On the shaft of a direct-drive screw, a locknut clamps the rotor and the thrust bearings in one stack. This part fills the space between them. Distances run from the bearing's rear face, backward.
- Shaft: 11.98 mm across, turning at 1,000 rpm.
- Bearing at 0: only its inner ring may be touched, 12 mm bore and 17.1 mm outside.
- Rotor face at 8.0 mm, 32 mm across with a 12 mm bore and an open keyway in it, 4 mm wide and 1.8 mm deep.
- A fixed ring with a 24 mm bore surrounds the space from 0 to 6 mm.
- The M12 x 1 nut is tightened to 10 N m, a clamp force of about 4.2 kN.
- The clamping must not bend the shaft.
- Yearly need: 200.

A plain tube does this job, and its ends matter most. If they were out of parallel, the locknut would bend the shaft and tilt the bearing, so they are ground parallel at 8 mm length.

The outside is 17 mm, just under the inner ring's 17.1 mm: the most face available without touching the bearing's seal or outer ring. It also runs 3.5 mm clear of the fixed ring. The 12 mm bore slides over the shaft with 0.02 mm of play.

With 0.3 mm chamfers each end keeps about 87 mm² of face, and the rotor's keyway takes some 6 mm² of contact at its end. So 4.2 kN gives some 48 MPa at the bearing and 52 MPa at the rotor. C45 steel carries that without settling, and the clamp force stays. The part is turned from bar.

The part in OpenSCAD (millimetres):

```openscad
// Front sleeve.
//
// Stations (..._AT) count forward from the housing's rear face; the bearing's rear face, the brief's 0, is at PAIR_AT.

$fn = 96;

BREAK = 0.3;  // edge chamfer
STACK_L = 22;
STACK_AT = 24;
WALL_AT = 52;
RING_L = 6;
PAIR_BORE = 12;
PAIR_AT = WALL_AT + RING_L;
ROTOR_FLANGE_T = 4;
ROTOR_L = STACK_L + ROTOR_FLANGE_T;
SLEEVE_D = 17;
FRONT_SLEEVE_L = PAIR_AT - STACK_AT - ROTOR_L;

// A plain ring with its four edges chamfered.
module bush(outside, bore, length, edge = BREAK) {
    ro = outside / 2;
    ri = bore / 2;
    rotate_extrude()
        polygon([
            [ri + edge, 0],
            [ro - edge, 0],
            [ro, edge],
            [ro, length - edge],
            [ro - edge, length],
            [ri + edge, length],
            [ri, length - edge],
            [ri, edge]
        ]);
}

bush(SLEEVE_D, PAIR_BORE, FRONT_SLEEVE_L);
```
